Cables arch over a robot's elbow and land on the forearm, where a clamp must hold them above the forearm's top edge.

- Fixing: a pad on the forearm's side, 44 × 20 mm, with two M6 threads 24 mm apart along the arm. Datum is midway between them.
- Clamp centre: 58 mm above the datum and 11 mm towards the elbow, in the same upright plane.
- Clamp foot: 62 mm along the arm, 36 mm high, 7 mm thick; two M5 × 12 screws, 50 mm apart along the arm.
- The cables push and pull by up to 100 N square to that plane, each time the elbow moves.
- Oil mist and dust.
- Make 300 a year.

Pad and clamp lie in one plane, so the bracket stays flat: 5 mm S235, laser cut, painted black.

The lower part is 46 mm wide and holds two 6.6 mm holes for the M6 screws. Further up, the plate widens on the elbow side only, because the clamp sits 11 mm off centre. Its top is 68 mm wide and reaches 3 to 4 mm past the clamp's foot, so the foot is supported all round.

The clamp's screws go into tapped M5 holes. After the 7 mm foot they have 5 mm left, which the plate's thickness just fills.

The cables bend the plate where it leaves the pad, 48 mm below the clamp's centre: 100 × 48 / (46 × 5² / 6) = 25 N/mm². For a load repeated at every stroke, that is comfortably low.

The model, in build123d:

```python
"""Root bracket."""

import math
from typing import NamedTuple
from build123d import *

def top(z, x=0, y=0, turn=0):
    return Plane((x, y, z), x_dir=(*polar(1, turn), 0), z_dir=(0, 0, 1))


def polar(r, angle):
    return r * math.cos(math.radians(angle)), r * math.sin(math.radians(angle))


def grid(x, y):
    return tuple(dict.fromkeys((i * x / 2, j * y / 2) for i, j in ((1, 1), (-1, 1), (-1, -1), (1, -1))))


CLEAR = {3: 3.4, 4: 4.5, 5: 5.5, 6: 6.6, 8: 9, 10: 11, 12: 13.5, 16: 17.5}


class Sheet(NamedTuple):
    """A sheet piece in the flat: corners (x, y, radius), holes (x, y, d), tapped holes, bends (x, angle), windows, engraved tick."""
    t: float
    corners: tuple
    holes: tuple = ()
    tapped: tuple = ()
    bends: tuple = ()
    windows: tuple = ()
    tick: tuple = ()


def box_corners(x0, x1, y0, y1, r):
    return (x0, y0, r), (x1, y0, r), (x1, y1, r), (x0, y1, r)


def holes_for(spots, d, x=0):
    return tuple((x + u, v, d) for u, v in spots)


BRACKET_T = 5
BEND_K = 0.38
TICK = 0.3
ROOT_BRACKET = Sheet(BRACKET_T, ((-23, -11, 8), (23, -11, 8), (23, 26, 4), (45, 36, 4), (45, 80, 4), (-23, 80, 4)), holes_for(grid(24, 0), CLEAR[6]), ((-14, 58, 5), (36, 58, 5)))


def corner_arcs(corners):
    """For each corner (x, y, radius): where its rounding starts, its middle, and where it ends."""
    arcs = []
    for before, (x, y, *r), after in zip(corners[-1:] + corners[:-1], corners, corners[1:] + corners[:1]):
        here = Vector(x, y)
        back, on = (Vector(*before[:2]) - here).normalized(), (Vector(*after[:2]) - here).normalized()
        half, r = math.radians(back.get_angle(on)) / 2, r[0] if r else 0
        arcs.append((here + back * (r / math.tan(half)), here + (back + on).normalized() * (r / math.sin(half) - r), here + on * (r / math.tan(half))))
    return arcs


def arc_face(arcs):
    edges = []
    for (start, middle, end), following in zip(arcs, arcs[1:] + arcs[:1]):
        if (end - start).length > 1e-6:
            edges.append(Edge.make_three_point_arc(start, middle, end))
        if (following[0] - end).length > 1e-6:
            edges.append(Edge.make_line(end, following[0]))
    face = Face(Wire(edges))
    return face if face.normal_at().Z > 0 else -face


def outline(*corners):
    """A polygon whose corners (x, y, radius) are rounded."""
    return arc_face(corner_arcs(corners))


def belt(*circles, inset=0):
    """The outline that runs anticlockwise round circles (x, y, radius); a negative radius is a hollow."""
    circles = [(Vector(x, y), r - inset) for x, y, r in circles]
    normals = []
    for (a, ra), (b, rb) in zip(circles, circles[1:] + circles[:1]):
        normals.append(math.degrees(math.atan2((b - a).Y, (b - a).X) - math.acos((ra - rb) / (b - a).length)))
    arcs = []
    for (centre, r), start, end in zip(circles, normals[-1:] + normals[:-1], normals):
        sweep = (end - start) % 360 if r > 0 else -((start - end) % 360)
        arcs.append(tuple(centre + Vector(*polar(r, start + sweep * k)) for k in (0, 0.5, 1)))
    return arc_face(arcs)


def prism(face, plane, length, taper=0):
    """The sketch on that plane, extruded along its normal (against it if the length is negative)."""
    face = plane * face if length > 0 else -(plane * face)
    way = plane.z_dir * length
    return Solid.extrude_taper(face, way, taper) if taper else Solid.extrude(face, way)


def remove(*solids):
    add(list(solids), mode=Mode.SUBTRACT)


def bend_zone(sheet, x, angle):
    half = math.radians(abs(angle)) * sheet.t * (1 + BEND_K) / 2
    return x - half, x + half, Axis((x - half, 0, 2 * sheet.t if angle > 0 else -sheet.t), (0, -math.copysign(1, angle), 0))


def fold(sheet, x):
    """Where the flat at x comes to lie; the inner radius of all bends is one thickness."""
    place = Location()
    for at, angle in sheet.bends:
        start, end, axis = bend_zone(sheet, at, angle)
        if x > start + 1e-6:
            place = place * Pos(axis.position) * Rot(0, -angle, 0) * Pos(-axis.position) * Pos(start - end, 0, 0)
    return place


sheet = ROOT_BRACKET

with BuildSketch() as flat:
    add(outline(*sheet.corners))
    for x, y, d in sheet.holes + sheet.tapped:
        with Locations((x, y)):
            Circle(d / 2, mode=Mode.SUBTRACT)
    for window in sheet.windows:
        add(outline(*window), mode=Mode.SUBTRACT)
between = lambda a, b: (flat.face() & outline(*box_corners(a, b, -500, 500, 0))).face()
with BuildPart() as piece:
    done = -500
    for at, angle in sheet.bends:
        start, end, axis = bend_zone(sheet, at, angle)
        add(fold(sheet, start) * prism(between(done, start), top(0), sheet.t))
        across = between(start, end).bounding_box()
        section = Plane.YZ.offset(start) * outline(*box_corners(across.min.Y, across.max.Y, 0, sheet.t, 0))
        add(fold(sheet, start) * Solid.revolve(section, abs(angle), axis))
        done = end
    add(fold(sheet, done) * prism(between(done, 500), top(0), sheet.t))
    if sheet.tick:
        (x0, y0), (x1, y1) = sheet.tick
        remove(fold(sheet, x0) * prism(belt((x0, y0, TICK / 2), (x1, y1, TICK / 2)), top(sheet.t), -TICK))

result = piece.part
```
